On each side of a delivery robot, a coil spring presses a wheel's swing arm down. Its upper end needs a support on the chassis, and this is it. The robot uses one on the left and one on the right, 4,000 a year.

Measured from the spring's upright axis and the chassis's top face:
- The spring's seat, 24 mm across, bears upward at a height of 41.5 mm and is held by an M5 screw from above.
- The seat also carries the stop for the wheel's rise. With shock, the upward force reaches 400 N.
- The chassis has M6 threads 46 and 66 mm behind the axis, 6.5 mm inboard of it.
- An opening in the chassis, through which the spring passes, ends 17 mm behind the axis.
- The tyre's side face runs 16 mm outboard of the axis.

Spring and stop push up at a point 46 mm from the nearest screw, so the part is a cantilever. One strip, 32 mm wide and 4 mm thick, is bent twice: a top over the spring, an upright behind the chassis's opening, and a foot under the two screws.

The foot is weakest at its first hole, where 25.4 mm of width remain: 400 × 46/(25.4 × 4²/6) = 272 MPa. S235 would bend there, so the sheet is S355.

A strip centred on the spring would reach 16 mm outboard and touch the tyre. It is therefore set 6.5 mm inboard, in line with the threads, and ends 9.5 mm outboard of the spring. The top has two holes, 6.5 mm to either side of the strip's middle, so one piece serves left and right.

Laser cutting and two bends with a 6 mm inside radius make it without tools of its own.

The model, in build123d:

```python
"""Spring tower. Origin on the chassis's top face, in the strip's middle and 45 mm ahead of the spring's axis; y points ahead."""

from build123d import *

CHASSIS_Z = 72
CHASSIS_T = 8
FLOOR_Z = CHASSIS_Z + CHASSIS_T
ARM_X = 141.5
ARM_SIZE = 25
PIVOT_Z = 41
ARM_TOP = PIVOT_Z + ARM_SIZE / 2
SPRING_FITTED = 68
SPRING_Y, SPRING_POCKET = -45, (22.6, 3)
SPRING_Z = ARM_TOP - SPRING_POCKET[1]
SEAT_STEPS = ((24, 3), (16.6, 8), (12, 49))  # diameter, and how far down it reaches
TOWER_X, TOWER_W, TOWER_T, TOWER_Y, TOWER_SCREWS = 135, 32, 4, -70, (-91, -111)
TOWER_Z = SPRING_Z + SPRING_FITTED + SEAT_STEPS[0][1]
CLEAR = {3: 3.4, 4: 4.5, 5: 5.5, 6: 6.6}
SIDES = (1, -1)
CUT = Mode.SUBTRACT


def both(*points):
    """The points and their mirror images in x."""
    return [(s * p[0], *p[1:]) for p in points for s in SIDES]


def level(z):
    return Plane.XY.offset(z)


def rounds(plane, points, d, length, taper=0, mode=Mode.ADD):
    """Round bosses on the plane; a positive taper narrows them away from it."""
    with BuildPart() as tool:
        with BuildSketch(plane):
            with Locations(*points):
                Circle(d / 2)
        extrude(amount=length, taper=taper)
    add(tool.part, mode=mode)


def holes(plane, points, d, depth, taper=0):
    rounds(plane, points, d, depth, taper, CUT)


def folded(plane, corners, t, width, radius=1):
    """A strip t thick whose middle runs through the corners, bent with an inside radius of radius x t."""
    with BuildPart() as part:
        with BuildSketch(plane):
            with BuildLine():
                FilletPolyline(*corners, radius=(radius + 0.5) * t)
            trace(line_width=t)
        extrude(amount=width / 2, both=True)
    return part.part


z, t = TOWER_Z - FLOOR_Z, TOWER_T
with BuildPart() as part:
    add(folded(Plane.YZ, [(SPRING_Y + SEAT_STEPS[0][0] / 2, z + t / 2), (TOWER_Y, z + t / 2), (TOWER_Y, t / 2), (TOWER_SCREWS[-1] - 12, t / 2)], t, TOWER_W, 1.5))
    holes(level(z), both((ARM_X - TOWER_X, SPRING_Y)), CLEAR[5], t)
    holes(level(0), [(0, y) for y in TOWER_SCREWS], CLEAR[6], t)

result = part.part
```
